A rail trolley's drive wheel hangs between the two cheeks of a sprung rocker, and this cheek, one of 40 a year, carries the far end of the wheel's shaft in a 10 × 26 × 8 mm ball bearing that is pushed in from the wheel's side. Measured from the pivot, which has a bronze bush of 14 mm outside and 10 mm long, the shaft lies 46 mm ahead and 15.75 mm down, a 13 mm coil spring presses down with 260 N 67 mm behind, at 24 mm down, and a cross plate that ties the cheeks stands upright 87 mm ahead. The rail is 16 mm above the pivot and the trolley's deck 50 mm below; the wheel loads this cheek with about 350 N.

The cheek is a lever: spring at the tail, pivot in the middle, wheel in front. The pivot bears about 260 + 350 = 610 N. Plate of 6061, 13.5 mm thick, houses the whole bush and leaves 5.5 mm behind the 8 mm bearing.

The bearing's seat is 8 mm deep from the inner face and 0.02 mm tight, so the outer ring can't creep. Behind it a 22 mm bore leaves a shoulder that stops the bearing from moving outwards.

The top edge lies 12 mm over the pivot, 4 mm under the rail, and the lower edge keeps 4 mm from the deck, so the rocker can tip. The tail steps down to the spring's level, where an M4 screw head centres the coil. Three M5 threads in the front edge, spread over 36 mm, take the cross plate and keep the cheeks square. Two slots are milled through the plate.

The model, in build123d:

```python
"""Bearing cheek.

x runs across the rail, y ahead and z up. The origin lies midway between the two cheeks, level with the rail's underside: 9 mm behind the pivot and 16 mm above it.
"""

import math
from collections import namedtuple
from build123d import *

BLOCK_Z = (-62, -30)
SIDE_X = (46, 62)
ROLLER_Y = 58
DRIVE_D = 63.5
DRIVE_Y = 55
DRIVE_Z = -DRIVE_D / 2
CHEEK_X, CHEEK_FRONT, CHEEK_TOP, PIVOT, TAIL_Z = (SIDE_X[1] + 2.25, SIDE_X[1] + 15.75), 96, -4, (9, -16), -40
CHEEK_MID = sum(CHEEK_X) / 2
PITCH = {3: 0.5, 4: 0.7, 5: 0.8, 6: 1, 8: 1.25, 10: 1.5, 16: 2}
CORE = {3: 2.5, 4: 3.3, 5: 4.2, 6: 5, 8: 6.8, 10: 8.5, 16: 14}
LEAD_IN = 0.5
N7 = 0.02
UP = (0, 0, 1)
AHEAD = (0, 1, 0)
OUT = (1, 0, 0)
Screws = namedtuple("Screws", "size length grip points side")
BRIDGE_SCREWS = Screws(5, 16, 6, [(s * CHEEK_MID, CHEEK_FRONT + 6, z) for s in (-1, 1) for z in (-15, -33, -51)], AHEAD)
SPRING_SEAT_SCREWS = Screws(4, 8, 0, [(s * CHEEK_MID, -ROLLER_Y, TAIL_Z) for s in (-1, 1)], UP)


def facing(point, side, x_dir=None):
    """A plane at a point whose z points to that side."""
    return Plane(point, x_dir=x_dir or (AHEAD if abs(side[0]) > 0.9 else OUT), z_dir=side)


def bore(points, side, diameter, depth, start=0):
    """Holes that begin so far behind the points and run away from that side."""
    with Locations(*[facing(p, side).offset(-start) for p in points]):
        Cylinder(diameter / 2, depth, align=(Align.CENTER, Align.CENTER, Align.MAX), mode=Mode.SUBTRACT)


def seat(points, side, diameter, depth):
    """A fitting bore with its lead-in."""
    bore(points, side, diameter, depth)
    with Locations(*[facing(p, side) for p in points]):
        Cone(diameter / 2 - LEAD_IN, diameter / 2 + LEAD_IN, 2 * LEAD_IN, align=(Align.CENTER, Align.CENTER, Align.MAX), mode=Mode.SUBTRACT)


def tapped(points, side, size, depth, start=0):
    """Blind threads; the core hole runs two pitches further."""
    bore(points, side, size, depth, start)
    bore(points, side, CORE[size], depth + 2 * PITCH[size], start)


def threads_for(screws, right_through=0):
    if right_through:
        bore(screws.points, screws.side, screws.size, right_through, screws.grip)
    else:
        tapped(screws.points, screws.side, screws.size, math.ceil(screws.length - screws.grip + 1.5 * PITCH[screws.size]), screws.grip)


def along(x):
    """The plane along the rail at x: u is y, v is z, and it extrudes toward +x."""
    return Plane.YZ.offset(x)


def outline(points, radius=0, plane=Plane.XY):
    """A polygon on a plane, with one corner radius or one for each corner."""
    radii = radius if isinstance(radius, (tuple, list)) else [radius] * len(points)
    turns_left = sum(a[0] * b[1] - a[1] * b[0] for a, b in zip(points, points[1:] + points[:1])) > 0
    with BuildSketch(plane) as sketch:
        Polygon(*(points if turns_left else points[::-1]), align=None)
        for point, r in zip(points, radii):
            if r:
                fillet(sketch.vertices().sort_by_distance(point)[0], r)
    return sketch.sketch


def rocker_cheek(side):
    x0, x1 = sorted(side * x for x in CHEEK_X)
    tail = -ROLLER_Y - 14
    edge = [(CHEEK_FRONT, BLOCK_Z[0]), (CHEEK_FRONT, CHEEK_TOP), (-5, CHEEK_TOP), (-12, TAIL_Z), (tail, TAIL_Z), (tail, TAIL_Z - 16), (-10, BLOCK_Z[0])]
    with BuildPart() as cheek:
        extrude(outline(edge, (0, 0, 10, 8, 4, 4, 30), along(x0)), x1 - x0)
        with BuildSketch(along(x0)):
            with Locations((-30, TAIL_Z - 10), (4, TAIL_Z - 8)):
                SlotOverall(26, 9)
        extrude(amount=x1 - x0, mode=Mode.SUBTRACT)
        seat([(side * CHEEK_X[0], *PIVOT)], (-side, 0, 0), 14, x1 - x0)  # bush 10 x 14
        threads_for(BRIDGE_SCREWS)
        threads_for(SPRING_SEAT_SCREWS)
    return cheek.part


with BuildPart() as cheek:
    add(rocker_cheek(-1))
    seat([(-CHEEK_X[0], DRIVE_Y, DRIVE_Z)], OUT, 26 - N7, 8)  # 6000 bearing
    bore([(-CHEEK_X[0], DRIVE_Y, DRIVE_Z)], OUT, 22, CHEEK_X[1] - CHEEK_X[0])

result = cheek.part
```
